Each axle of a toy car is a rigid pod that must swing up and down under the chassis and also roll. Two sprung shocks with ball ends carry the weight and stop the swing and roll; this piece alone guides the pod. Two go in each car, 200,000 a year.

Origin on the swing axis, in the car's middle; x toward the pod, y across.
- Chassis: two grooves of 3 mm bore on the axis, bearing from y ±16.35 to ±20 and closed from below. The slots leading to them are 3.7 wide, centred on y ±14.5, with 2.4 free behind the axis and 2.9 above.
- Pod: a journal along x, mouth at (18.5, 0, −15.8), bore 7.5, 8.8 deep. It's split lengthways. A rib of 6.4 bore stands in it from 4.1 to 5.3 mm deep.
- Swing: 3.9 degrees down, 8.9 up. Roll: ±10.5 degrees.
- Worst load: 30 N along x on one wheel, 49.2 mm off centre.

The knock decides this piece: 30 × 49.2 = 1,476 N mm of twist about the upright axis. I use glass-filled nylon, injection moulded.

A fork slopes down at 45 degrees from two 2.8 mm trunnions to a spigot in the middle. Its arms are 2.8 mm wide and soon join in a solid plate. The twist puts about 41 N on each trunnion and the push another 15 N. With 1.7 mm of lever that gives some 45 MPa.

Arms that stay apart down to the spigot are too weak. Near the spigot the same 56 N acts 13.5 mm to the side and 12.3 mm above, which makes about 1,020 N mm. Such an arm is some 3.5 by 4.8 mm there and is bent both ways, so it sees near 130 MPa, and a slim brace takes little of that. Damp nylon with 30% glass breaks at about 110. So the gap between the arms is filled at their full 4 mm thickness, from 7 mm down the slope to the spigot. Any higher, the plate would come too near the chassis wall.

That leaves two short stubs. At their lower ends the 56 N acts 5 mm above and 3.3 mm to the side, which gives 37 MPa through the 4 mm thickness, 25 across the 2.8 mm width and 4 of plain pull: 66 MPa in all. Just before the spigot the plate is still 7.8 mm wide and 5.7 tall, and the twist and the push give it under 40. A plate this thick cools slowly and may sink a little, but nothing bears on its faces.

The spigot is 7.4 mm across and 7.8 long, hollowed to about 3 mm so that it doesn't sink. Its root sees 38 MPa. A groove of 5.8 mm takes the journal's rib, so the pod can roll but not pull off. The groove costs section, so I put it past the middle, where about half the moment is left: roughly 40 MPa.

The arms' flanks are upright, so the mould opens vertically and only the spigot's hollow needs a slide.

The model, in FreeCAD:

```python
"""Wishbone. A sloping fork, solid between its arms, with upright flanks. The origin is on the trunnions' axis; the spigot points along x into the pod."""

import math
import FreeCAD as App
import Part
from FreeCAD import Vector

AXLE_X = 73.5
WHEEL_R = 26.5
POD_TAIL = -26
LEAD_IN = 0.3
LINK_X, LINK_Z, LINK_Y, LINK_SLOPE, TRUNNION_D, TRUNNION_Y = 29, 42.3, 14.5, 45, 2.8, 19.3
SPIGOT_D = 7.4
SPIGOT_CORE = 3
COLLAR_D = 9.2
JOURNAL_L, GROOVE_D, GROOVE_S = 7.8, 5.8, (4, 5.4)  # a rib in the journal holds the spigot by its groove


def area(points):
    return sum(a[0] * b[1] - b[0] * a[1] for a, b in zip(points, points[1:] + points[:1])) / 2


def outline(points):
    """A flat face."""
    return Part.Face(Part.makePolygon([*points, points[0]]))


def both_sides(half):
    return [*half, *((x, -y) for x, y in reversed(half) if y)]


def inset(points, by):
    """The outline, moved inward."""
    turn = math.copysign(1, area(points))
    moved = []
    for a, b, c in zip(points[-1:] + points, points, points[1:] + points[:1]):
        u, v = (Vector(*b, 0) - Vector(*a, 0)).normalize(), (Vector(*c, 0) - Vector(*b, 0)).normalize()
        k = turn * by / (1 + u.dot(v))
        moved.append((b[0] - (u.y + v.y) * k, b[1] + (u.x + v.x) * k))
    return moved


def block(points, z0, z1, draft, shift=0):
    """A pad with its outline at z0, narrowing toward z1, where it may be shifted along x."""
    lean = abs(z1 - z0) * math.tan(math.radians(draft))
    low = [Vector(x, y, z0) for x, y in points]
    high = [Vector(x + shift, y, z1) for x, y in inset(points, lean)]
    sides = [[low[k - 1], low[k], high[k], high[k - 1]] for k in range(len(points))]
    return Part.makeSolid(Part.makeShell([outline(p) for p in [low, high, *sides]]))


def turned(points, a):
    """A half section (radius, length), turned about the line along x from a."""
    face = outline([a + Vector(length, 0, radius) for radius, length in points])
    return Part.makeSolid(face.revolve(a, Vector(1, 0, 0), 360).Shells[0])


LINK_PLANE = App.Placement(Vector(0, 0, 0), App.Rotation(Vector(0, 1, 0), LINK_SLOPE))
LINK_OUTSIDE, LINK_INSIDE = [(0, LINK_Y + 1.4), (8, LINK_Y + 1.4), (24.2, 2.6)], [(0, LINK_Y - 1.4), (7, LINK_Y - 1.4)]  # solid from the inside's end to the spigot
LINK_FACES = (-1.3, 2.7)
SPIGOT_AT = Vector(AXLE_X + POD_TAIL - LINK_X, 0, WHEEL_R - LINK_Z)


def spigot_core(to=JOURNAL_L):
    """The pin that hollows the spigot."""
    r = SPIGOT_CORE / 2 - 0.1
    return Part.makeCone(r, r + (to + 1.6) / 60, to + 1.6, SPIGOT_AT + Vector(-1.6, 0, 0), Vector(1, 0, 0))


r, collar, neck, (a, b) = SPIGOT_D / 2, COLLAR_D / 2, GROOVE_D / 2, GROOVE_S
spigot = [(0, -3.6), (2.4, -3.6), (collar, -1.4), (collar, -0.5), (r + 0.4, -0.5), (r, -0.1), (r, a), (neck + 0.2, a), (neck, a + 0.2),
          (neck, b - 0.2), (neck + 0.2, b), (r, b), (r, JOURNAL_L - LEAD_IN), (r - LEAD_IN, JOURNAL_L), (0, JOURNAL_L)]
fork, slope = [*both_sides(LINK_OUTSIDE), *both_sides(LINK_INSIDE)[::-1]], math.radians(LINK_SLOPE)

lower, upper = [block(fork, 0, face, draft=1.5, shift=-face * math.tan(slope)) for face in LINK_FACES]
link = lower.fuse(upper).common(Part.makeBox(40, 40, 20, Vector(0, -20, -10)))
link = link.removeSplitter().transformed(LINK_PLANE.toMatrix())
for side in (1, -1):
    way = Vector(0, side, 0)
    link = link.fuse(Part.makeCylinder(4.2 / 2, 3.2, way * (LINK_Y - 1.6), way))
    link = link.fuse(Part.makeCylinder(TRUNNION_D / 2, TRUNNION_Y - LINK_Y, way * LINK_Y, way))
link = link.fuse(turned(spigot, SPIGOT_AT)).removeSplitter()
link = link.cut(spigot_core())

result = link.removeSplitter()
Part.show(result)
```
